A narrow strip of the stainer's front and top, left of the hood and door, still needs a cover. Set x to zero at the outer face of the left side frame, y at the cabinet's front and z at the plinth top.

- The frame's edge is your support on the left. It rises upright at y 1.5 to z 195, leans back 12°, turns with a 38.5 mm radius and runs level at z 538.5 to y 616.
- The chamber wall has the same outline at x 52 to 53.5, but ends at y 513. A flange on its top edge has M3 threads at x 45.5, y 250 and 480.
- The cover should finish flush with the side panel, which stands 1.5 mm above the frame's edge.
- Hood and door start at x 54.5 and move past the cover. The fixed top cover starts at x 53.5.
- The rear cover's inner face is at y 618.5.

Expect knocks, leaning hands and wiping with ethanol. 200 a year.

Frame and chamber wall share one outline, so a single strip laid over both edges covers front, slope and top without a joint. It is 1.52 mm DC01 steel, laser-cut, bent and powder-coated. That thickness brings it flush with the side panel.

There are two bends. The lower one turns 12° where the front begins to lean. The upper one turns 78° with a 40 mm outside radius, which is the frame's 38.5 mm plus the sheet.

The strip is 53 mm wide. It leaves 1.5 mm to the moving hood and door, and 0.5 mm to the top cover, which does not move. It still overlaps the chamber wall's edge by 1 mm, so as far back as y 513 a hand that leans on the strip is carried on both sides. For that reason the long edges need no folds.

On the left it is welded to the frame. On the right two screws through 3.4 mm holes hold it to the wall's top flange. The strip runs back to the rear cover's inner face.

The part in build123d (millimetres):

```python
"""Cheek. Here x counts from the side panel's outer face, 1.52 mm left of the frame's, and z from the bench, 60 mm below the plinth top."""

from math import cos, radians, sin, tan
from build123d import *

W, D, H = 1200, 620, 600
T = 1.52
LIGHT = 0.91
STOUT = 1.9
HEAVY = 3.04
BASE = 60
CREASE, LEAN, NOSE = 255, 12, 40  # the front stands upright, leans back, and rounds into the top
LEFT, RIGHT, BACK = 55, 898, 510  # chamber faces
MID, DECK, REAR = (LEFT + RIGHT) / 2, BASE + LIGHT, D - T
RIBS = (127, 330, 620, 834, 1135)
SIDE_SCREWS = [(351, 443), (98, 413), (25, 306), (127, 133), (274, 133), (476, 133)]
CONSOLE_X = 1049
STRIP_UP = 58
WINDOW_LOW = 281
WINDOW_END = 395
BEAD_W, BEAD_HOLES = 18, [(175 * k, 0) for k in range(-2, 3)]  # strips that clamp the pane's front and rear edges
HOOD_AXIS = (440, H + 2.5)
DOOR_AXIS = (2.5, BASE + 2.5)
FILTER_X = 522
FILTER_Z = 494.5
BOX_BACK = 590
FANS = (420, 624)
FILTER_EARS = 249
GASKET_GAP = 2
SPACER, LEDGE_LOW, LEDGE_TOP = 19, 483, 543
CORNER_TAB = (119, 329)
LEDGE_W = SPACER + T
PITCH_X, PITCH_Y = 98, 120
COLS, ROWS = [150 + PITCH_X * i for i in range(7)], [84 + PITCH_Y * j for j in range(4)]
SHELF = 113
PEG_OFF = 40
PEG_Z = 98.5
DRAWERS = (COLS[1], COLS[5])
RUNNER_OFF = 162
RUNNER_Y = 25
RUNNER_L = 250
BED = 22
MAIN_TOP = 103
MAIN_H = 19.05
FEED = (591, MAIN_TOP - MAIN_H / 2)
HEATER = (199, 102)
WATER = (775, FEED[1])
AX = COLS[5]
AY = ROWS[0]
X_RANGE, Y_RANGE, Z_RANGE = (-492, 110), (-2, 362), (-108, 17)
SPINE, BEAM_LOW, BEAM_W, BEAM_H, Y_RAIL_Z = AX + 76, 280, 15.875, 25.4, 294.5
SPINE_IN, BEAM_TOP = SPINE + HEAVY, BEAM_LOW + BEAM_H
BEAM_X = SPINE_IN + 13
SLED_T, SLED_X, SLED_BACK, TUBE, X_RAIL_Y = 9.53, AX + 132, 606, 50.8, 545
TUBE_TOP = BEAM_LOW - SLED_T - 28
PULLEY_R = 6.37
BELT_T = 1.38
BELT_UP = 17.5
IDLER_UP = 11.15
JAW = 12.7
BELT_OFF = JAW + BELT_T / 2 + PULLEY_R
XB_Y, XB_Z, X_IDLER, X_MOTOR = SLED_BACK - BELT_OFF, TUBE_TOP + BELT_UP, 200, 985
YB_X, YB_Z, Y_IDLER, Y_MOTOR = SPINE_IN + BELT_OFF, BEAM_TOP + IDLER_UP, 66, 586
COLUMN_TOP = 512
SCREW_X = AX + 97
Z_BLOCK = 421
NUT_Z = 445
HOOK_HALF = 11
FOOT_Z = 274.5
MOTOR_Z, PILLAR, SENSE = COLUMN_TOP - T - 34, 35, 1  # SENSE: gap from a home sensor to its flag
CHAIN_GAP = 0.5
Y_CHAIN_X = BEAM_X + BEAM_W + CHAIN_GAP + 5
GUIDES = {"X": (15, 15, 34, 61, 28, 4.3, 26, 26), "Y": (12, 8, 27, 45, 13, 3, 20, 20), "Z": (9, 6.5, 20, 29, 10, 2, 10, 15)}
BUFFERS = {"X": (12, 5.2, 4), "Y": (8, 3.2, 3), "Z": (8, 3.2, 3)}  # diameter, bore, height
BOARD_Y, BOARD_Z, BOARD_L, BOARD_H, STANDOFF = 300, 370, 170, 110, 8
PSU_X = 1060
PSU_Y = 300
PSU_SPACER = 12
PSU_T = 3.42
INLET = (1110, 105)
LAN = (1050, 105)
EARTH = (1155, 105)
PSU_Z = BASE + PSU_SPACER + PSU_T
LANE = 590
CHAIN_Z = 193.5
X, Y, Z = Vector(1, 0, 0), Vector(0, 1, 0), Vector(0, 0, 1)
CUT = Mode.SUBTRACT
SLOPE = Plane((0, 0, CREASE), X, (0, -cos(radians(LEAN)), sin(radians(LEAN))))
SIDES = ((LEFT, X), (RIGHT, -X))


def aim(at, way, across=None):
    return Location(Plane(at, x_dir=across, z_dir=way))


def grid(xs, ys, zs):
    many = lambda v: v if isinstance(v, (list, tuple)) else [v]
    return [Vector(x, y, z) for x in many(xs) for y in many(ys) for z in many(zs)]


def both(middle, half):
    return middle - half, middle + half


def front(z, inset=0):
    return max(inset, (z - CREASE) * tan(radians(LEAN)) + inset / cos(radians(LEAN)))


def skin(inset, low, end):
    """The cabinet's side view (y, z) from the rear of the top down the front, inset from its outer face."""
    line = [(end, H - inset), (front(H - inset, inset), H - inset), (inset, CREASE - inset * tan(radians(LEAN / 2)))]
    return line[:2 + (low < CREASE)] + [(front(low, inset), low)]


STANDS = [Pos(x - 19, BACK + T, BASE) for x in (RIBS[0], RIBS[3])]
BEDS = [Pos(x, RUNNER_Y, DECK) for c in DRAWERS for x in both(c, RUNNER_OFF)]
RUNNERS = [Pos(0, 0, BED) * p for p in BEDS]
CARRIERS = [Pos(MID, y, SHELF) for y in ROWS[1:3]]
BEADS = [SLOPE.location * Pos(MID, (WINDOW_LOW - BEAD_W / 2 - CREASE) / cos(radians(LEAN))) * Rot(180, 0, 0), Pos(MID, WINDOW_END + BEAD_W / 2, H) * Rot(180, 0, 0)]
LEDGES = [aim((x, 304, (LEDGE_LOW + LEDGE_TOP) / 2), Z, way) for x, way in SIDES]
CATCHES = [aim((x, 16 + T, 216), Z * way.X, way) for x, way in SIDES]
HINGES = [Pos(x, *DOOR_AXIS) for x in (270, 760)] + [Pos(x, *HOOD_AXIS) for x in both(MID, 346)]
LEAVES = HINGES[:2] + [p * Rot(180, 0, 0) for p in HINGES[2:]]
MOTORS = [aim((X_MOTOR, XB_Y, TUBE_TOP), Z, -Y), aim((YB_X, Y_MOTOR, YB_Z + BELT_UP), -Z, X)]
IDLERS = [Pos(X_IDLER, XB_Y, XB_Z - IDLER_UP), Pos(YB_X, Y_IDLER, BEAM_TOP)]
JAWS = [aim((SLED_X, SLED_BACK, XB_Z), -Y, X), aim((SPINE_IN, AY + 10, YB_Z), X, Y)]
PILLARS = [aim((SPINE_IN, AY + 21, z), X) for z in (345, 400)]
SENSORS = [aim((SLED_X + X_RANGE[1] + 9, X_RAIL_Y + TUBE / 2, CHAIN_Z + SENSE + 4), Y, X),
           aim((BEAM_X + BEAM_W, AY + Y_RANGE[1] + 18, FOOT_Z + HEAVY + SENSE + 4), X, Y),
           aim((SCREW_X - 1, AY + HOOK_HALF + HEAVY + SENSE + 4, MOTOR_Z - HEAVY), -Z, -X)]
EARTHS = {"Service plate-1": (aim((EARTH[0], REAR, EARTH[1]), -Y), T), "Plinth-1": (aim((1085, 470, BASE - STOUT), Z), STOUT),
          "Right frame-1": (aim((W - T, 200, 105), -X), T)}  # studs, and the sheet that each is pressed into
FAN_PLACES = [aim((x, BOX_BACK, FILTER_Z), Y, X) for x in FANS]
BOARD = aim((RIGHT + T + STANDOFF - T, BOARD_Y, BOARD_Z), X, Y)
BOARD_HOLES = [(x, y) for x in (0, *both(0, BOARD_L / 2 - 5)) for y in both(0, BOARD_H / 2 - 5)]
LIGHT_BOARD = SLOPE.location * Pos(CONSOLE_X, STRIP_UP, -STANDOFF - 1.6)
LIGHT_HOLES = [(x, 24) for x in (-105, 0, 105)]
RAILS = {"X": aim((SLED_X, X_RAIL_Y, TUBE_TOP), Z, X), "Y": aim((BEAM_X, AY, Y_RAIL_Z), -X, Y), "Z": aim((SPINE, AY, Z_BLOCK), -X, Z)}
RAIL_ENDS = {k: (r[0] - (GUIDES[k][3] + BUFFERS[k][0]) / 2, r[1] + (GUIDES[k][3] + BUFFERS[k][0]) / 2) for k, r in zip("XYZ", (X_RANGE, Y_RANGE, Z_RANGE))}


def on(places, *points):
    return [(p * Pos(*point)).position for p in places for point in points]


def rail_screws(k, first, pitch, count, seat):
    """Rails come with holes every 60 (HGH15), 25 (MGN12) or 20 mm (MGN9), and are cut so that the end stops stand clear of these."""
    return on([RAILS[k]], *[(first + pitch * i, 0, seat) for i in range(count)])


def stop_screws(k):
    return on([RAILS[k]], *[(s, 0, GUIDES[k][1] + BUFFERS[k][2]) for s in RAIL_ENDS[k]])


def block_screws(k, plate):
    top, _, along, across = GUIDES[k][4:]
    return on([RAILS[k]], *[(x, y, top + plate) for x in both(0, along / 2) for y in both(0, across / 2)])


SCREWS = {
    "beds": ("B4x8", Z, on(RUNNERS, (0, 14, 1.2), (0, RUNNER_L - 20, 1.2)), ["Runner"], "Runner bed"),
    "wall feet": ("B4x8", Z, grid((LEFT - 12, RIGHT + 12), (70, 270, 470), BASE + T) + grid((300, 500, 700), BACK + 12, BASE + T),
                  ["Left wall", "Right wall", "Back wall"], "Plinth"),
    "left corner": ("B3x6", -Y, grid(LEFT + 33, BACK, (150, 350, 420, 525)) + grid(CORNER_TAB[0], BACK, CORNER_TAB[1]), ["Back wall"], "Left wall"),
    "right corner": ("B3x6", -Y, grid(RIGHT - 12, BACK, (130, 250, 390, 570)), ["Back wall"], "Right wall"),
    "left pegs": ("C4x8", X, on(CARRIERS, *grid(LEFT + T - MID, both(0, PEG_OFF), PEG_Z - SHELF)), ["Deck end"], "Left wall"),  # the carriers hang on these heads
    "right pegs": ("C4x8", -X, on(CARRIERS, *grid(RIGHT - T - MID, both(0, PEG_OFF), PEG_Z - SHELF)), ["Deck end"], "Right wall"),
    "left ledge": ("B3x25", X, on(LEDGES[:1], *grid(LEDGE_W, (-185, 185), (-12, 12))), ["Ledge", "Spacer"], "Left wall"),
    "right ledge": ("B3x25", -X, on(LEDGES[1:], *grid(LEDGE_W, (-185, 185), (-12, 12))), ["Ledge", "Spacer"], "Right wall"),
    "hatch": ("B3x6", X, grid(LEFT + T, (110, 480), (240, 339)), ["Hatch"], "Left wall"),
    "left catch": ("B3x16", X, on(CATCHES[:1], (12, 14, 0), (12, 32, 0)), ["Catch"], "Left wall"),
    "right catch": ("B3x16", -X, on(CATCHES[1:], (12, 14, 0), (12, 32, 0)), ["Catch"], "Right wall"),
    "heater": ("B3x6", Y, grid(both(HEATER[0], 36), BACK + T + 2, HEATER[1]), ["Heater"], "Back wall"),
    "fans": ("B3x30", Y, on(FAN_PLACES, *grid(both(0, 35.75), both(0, 35.75), 25)), ["Fan"], "Filter box"),
    "filter box": ("B3x6", -Y, grid(both(FILTER_X, 296), BACK, 522) + grid(both(FILTER_X, 171), BACK, 417), ["Back wall"], "Box flange"),
    "filter": ("K4x8", -Y, grid(both(FILTER_X, FILTER_EARS), BACK - GASKET_GAP - 2, FILTER_Z), ["Filter"], "Back wall"),
    "stand feet": ("B4x12", Z, on(STANDS, (19, 20, HEAVY), (19, 48, HEAVY)), ["Stand", "Plinth"], "Plinth rib"),
    "stand fronts": ("B3x6", Y, on(STANDS, (19, HEAVY, 35), (19, HEAVY, 95)), ["Stand"], "Back wall"),
    "stand tops": ("B4x8", -Z, on(STANDS, *grid(19, (21, 46), TUBE_TOP - TUBE - BASE - HEAVY)), ["Stand"], "X beam"),
    "X rail": ("C4x16", Z, rail_screws("X", -490, 60, 11, 9.7), ["X rail"], "X beam"),
    "X buffers": ("C5x25", Z, stop_screws("X"), ["X rail", "X buffer"], "X beam"),
    "motor plate": ("B4x8", Z, grid((935, 951), both(X_RAIL_Y, 14), TUBE_TOP + HEAVY), ["Motor plate"], "X beam"),
    "idler plate": ("B4x12", Z, grid(X_IDLER, both(X_RAIL_Y, 14), XB_Z - IDLER_UP), ["Idler plate"], "X beam"),
    "X motor": ("B3x6", Z, on(MOTORS[:1], *grid(both(0, 15.5), both(0, 15.5), HEAVY)), ["Motor plate"], "Motor"),
    "X idler": ("B4x25", Z, on(IDLERS[:1], (0, 0, IDLER_UP + 4.35)), ["Idler hub"], "Idler plate"),
    "X sensor": ("B3x12", Y, on(SENSORS[:1], (6, 0, 8)), ["Home sensor"], "X beam"),
    "sled": ("C4x14", Z, block_screws("X", SLED_T), ["Sled"], "X block"),
    "beam": ("C5x20", -Z, grid(BEAM_X + BEAM_W / 2, (521, 598), BEAM_LOW - SLED_T), ["Sled"], "Y beam"),
    "motor stand": ("B4x12", Z, grid(SLED_X + 12, (576, 596), BEAM_LOW + HEAVY), ["Motor stand"], "Sled"),
    "chain bracket": ("B4x12", Y, grid(both(SLED_X - 6, 8), SLED_BACK + HEAVY, BEAM_LOW - SLED_T / 2), ["Chain bracket"], "Sled"),
    "X chain fixed": ("B3x6", Z, grid(558, LANE, BASE + 2), ["X chain"], "Plinth"),
    "X chain moving": ("B3x6", Z, grid(SLED_X - 10, LANE, CHAIN_Z + 2), ["X chain"], "Chain bracket"),
    "Y chain fixed": ("B3x6", X, grid(BEAM_X + BEAM_W + CHAIN_GAP + 1.2, AY + 190, FOOT_Z + 17), ["Y chain"], "Y beam"),
    "Y chain moving": ("B3x4", -Z, grid(Y_CHAIN_X, AY + 6, FOOT_Z - 1.2), ["Y chain"], "Spine"),
    "X clamp": ("B3x20", Y, on(JAWS[:1], (0, -5, -HEAVY), (0, 5, -HEAVY)), ["Chain bracket", "Belt jaw"], "Belt cap"),
    "Y motor": ("B3x6", -Z, on(MOTORS[1:], *grid(both(0, 15.5), both(0, 15.5), HEAVY)), ["Motor stand"], "Motor"),
    "Y rail": ("C3x10", -X, rail_screws("Y", 30, 75, 5, 3.5), ["Y rail"], "Y beam"),
    "Y buffers": ("B3x16", -X, stop_screws("Y"), ["Y rail", "Buffer"], "Y beam"),
    "Y idler": ("B4x25", Z, on(IDLERS[1:], (0, 0, IDLER_UP + 4.35)), ["Idler hub"], "Y beam"),
    "Y sensor": ("B3x12", X, on(SENSORS[1:2], (6, 0, 8)), ["Home sensor"], "Y beam"),
    "beam cover": ("B3x25", -Z, grid(BEAM_X + 10, (55, 497), BEAM_LOW - SPACER - T), ["Beam cover", "Spacer"], "Y beam"),
    "spine": ("B3x6", -X, block_screws("Y", HEAVY), ["Spine"], "Y block"),
    "Y clamp": ("B3x20", -X, on(JAWS[1:], (0, -5, -HEAVY), (0, 5, -HEAVY)), ["Spine", "Belt jaw"], "Belt cap"),
    "Z rail": ("C3x6", -X, rail_screws("Z", -95.5, 60, 3, 3), ["Z rail"], "Spine"),
    "Z buffers": ("B3x12", -X, stop_screws("Z"), ["Z rail", "Buffer"], "Spine"),
    "Z motor": ("C2.5x6", -Z, grid(both(SCREW_X, 11.5), both(AY, 11.5), MOTOR_Z - HEAVY), ["Spine"], "Z motor"),
    "Z sensor": ("B3x12", -Z, on(SENSORS[2:], (6, 0, 8)), ["Home sensor"], "Spine"),
    "Z carriage": ("B3x10", -X, block_screws("Z", 7.5), ["Z carriage"], "Z block"),
    "front finger": ("B3x10", -Y, grid(SPINE - 13.75, AY - HOOK_HALF - HEAVY, both(Z_BLOCK, 12)), ["Hook"], "Z carriage"),
    "rear finger": ("B3x10", Y, grid(SPINE - 13.75, AY + HOOK_HALF + HEAVY, both(Z_BLOCK, 12)), ["Hook"], "Z carriage"),
    "front nut": ("B3x10", -Y, grid(both(SCREW_X, 6.5), AY - HOOK_HALF - HEAVY, NUT_Z - 1), ["Hook"], "Nut block"),
    "rear nut": ("B3x10", Y, grid(both(SCREW_X, 6.5), AY + HOOK_HALF + HEAVY, NUT_Z - 1), ["Hook"], "Nut block"),
    "lead nut": ("B3x10", Z, grid(SCREW_X, both(AY, 7), NUT_Z + 9), ["Lead nut"], "Nut block"),
    "column cover": ("B3x6", X, on(PILLARS, (0, 0, PILLAR + T)), ["Column cover"], "Pillar"),
    "drawer 1": ("B3x6", Z, on(RUNNERS[:2], (0, 35, 9.5 + T), (0, 100, 9.5 + T)), ["Drawer"], "Runner slide"),
    "drawer 2": ("B3x6", Z, on(RUNNERS[2:], (0, 35, 9.5 + T), (0, 100, 9.5 + T)), ["Drawer"], "Runner slide"),
    "valve": ("B4x8", Y, grid(both(WATER[0], 24), REAR, WATER[1]), ["Valve plate"], "Valve"),
    "valve plate": ("B4x8", Z, grid(both(WATER[0], 23), REAR - 12, BASE + T), ["Valve plate"], "Plinth"),
    "inlet": ("B3x6", Y, grid(both(INLET[0], 20), REAR + 3, INLET[1]), ["Inlet"], "Service plate"),
    "lan": ("B3x6", Y, grid(both(LAN[0], 14), REAR, LAN[1]), ["Service plate"], "LAN socket"),
    "service plate": ("B4x8", Z, grid((1080, 1178), REAR - 12, BASE + T), ["Service plate"], "Plinth"),
    "supply": ("B4x6", -Z, grid(both(PSU_X, 25), both(PSU_Y, 75), PSU_Z - PSU_T), ["Supply plate"], "Supply"),  # it allows 3 of depth
    "supply plate": ("B4x20", Z, grid(PSU_X, PSU_Y - 117, PSU_Z) + grid(both(PSU_X, 40), PSU_Y + 117, PSU_Z), ["Supply plate"], "Plinth"),
    "board": ("B3x6", X, on([BOARD], *[(x, y, 1.6) for x, y in BOARD_HOLES]), ["Control board"], "Standoff"),
    "light": ("B3x6", -SLOPE.z_dir, on([LIGHT_BOARD], *LIGHT_HOLES), ["Light board"], "Standoff"),
    "top left": ("B3x6", -X, grid(LEFT - T, (460, 492), H - 12), ["Left wall"], "Top cover"),
    "top right": ("B3x6", X, grid(RIGHT + T, (460, 492), H - 12), ["Right wall"], "Top cover"),
    "top": ("B3x6", Z, grid((200, MID, 753), BACK + 12, H), ["Top cover"], "Back wall"),
    "cheek top": ("B3x6", Z, grid(LEFT - 8, (250, 480), H), ["Cheek"], "Left wall"),
    "console top": ("B3x6", Z, grid(RIGHT + 8, (250, 480), H), ["Console"], "Right wall"),
    "cheek foot": ("B3x6", -Z, grid(25, (80, 310, 540), BASE - STOUT), ["Plinth"], "Left frame"),
    "frame foot": ("B3x6", -Z, grid(W - 25, (80, 310, 540), BASE - STOUT), ["Plinth"], "Right frame"),
    "console foot": ("B3x6", -Z, grid((995, 1090), 12, BASE - STOUT), ["Plinth"], "Console"),
    "left panel": ("B3x6", -X, [Vector(0, *p) for p in SIDE_SCREWS], ["Side panel"], "Left frame"),
    "right panel": ("B3x6", X, [Vector(W, *p) for p in SIDE_SCREWS], ["Side panel"], "Right frame"),
    "rear left": ("B3x6", -X, grid(0, D - 16, (133, 417, 548)), ["Rear cover"], "Left frame"),
    "rear right": ("B3x6", X, grid(W, D - 16, (133, 417, 548)), ["Rear cover"], "Right frame"),
    "rear top": ("B3x6", Y, grid((200, MID, 753), D, H - 12), ["Rear cover"], "Top cover"),
    "door leaves": ("B3x6", -Z, on(LEAVES[:2], (-6, 9.5, 1), (6, 9.5, 1)), ["Hinge leaf"], "Door"),
    "door hinges": ("B3x6", Z, on(HINGES[:2], (-22, 9.5, -1), (22, 9.5, -1)), ["Hinge"], "Plinth"),
    "hood leaves": ("B3x6", Z, on(LEAVES[2:], (-6, 9.5, 1), (6, 9.5, 1)), ["Hinge leaf"], "Hood frame"),
    "hood hinges": ("B3x6", Z, on(HINGES[2:], (-22, 9.5, -1), (22, 9.5, -1)), ["Hinge"], "Top cover"),
    "pane": ("B3x12", Z, on(BEADS[1:], *BEAD_HOLES), ["Hood frame"], "Pane nut"),
}
CLEARANCE, PITCH = {2.5: 2.9, 3: 3.4, 4: 4.5, 5: 5.5}, {2.5: 0.45, 3: 0.5, 4: 0.7, 5: 0.8}
CLINCH = {3: (4.2, 6.3, 1.5), 4: (5.4, 7.9, 2)}  # shank, body, height
THIN = {"Plinth": STOUT, "Plinth rib": STOUT} | dict.fromkeys(("Left wall", "Right wall", "Back wall", "Runner bed", "Filter box", "Box flange", "Service plate", "Top cover",
                                                              "Left frame", "Right frame", "Console", "Door", "Hood frame"), T)


def size_of(screw):
    return [float(v) for v in screw[1:].split("x")]


def screw_holes(name, place=Location()):
    """Clearance holes, threads and clinch holes of the screws that meet this piece, and the hole for its earth stud."""
    cutters = [stud * Solid.make_cylinder(1.99, t) for copy, (stud, t) in EARTHS.items() if copy == name + "-1"]
    for screw, way, seats, passes, holder in SCREWS.values():
        d, length = size_of(screw)
        if name in passes:
            cutters += [aim(s, -way) * Solid.make_cylinder(CLEARANCE[d] / 2, length) for s in seats]
        if name == holder:
            cutters += [aim(s, -way) * Solid.make_cylinder((CLINCH[d][0] if name in THIN else d) / 2, length + 2.5 * PITCH[d]) for s in seats]
    add([place.inverse() * c for c in cutters], mode=CUT)


def strip(plane, points, length, t=T, radii=()):
    """Folded sheet on the left of a line of points. Inside radii are one thickness, unless radii gives the line's own."""
    left = [(b[0] - a[0]) * (c[1] - b[1]) > (b[1] - a[1]) * (c[0] - b[0]) for a, b, c in zip(points, points[1:], points[2:])]
    with BuildSketch(plane) as section:
        with BuildLine():
            FilletPolyline(*points, radius=[*radii, *[t + t * turn for turn in left[len(radii):]]])
            offset(amount=t, side=Side.LEFT)
        make_face()
    add(Solid.extrude(section.sketch.face(), plane.z_dir * length))


with BuildPart() as p:
    strip(Plane.YZ.offset(T), skin(0, BASE, REAR), LEFT - 0.5 - T, radii=[NOSE])
    screw_holes("Cheek")

result = p.part
```
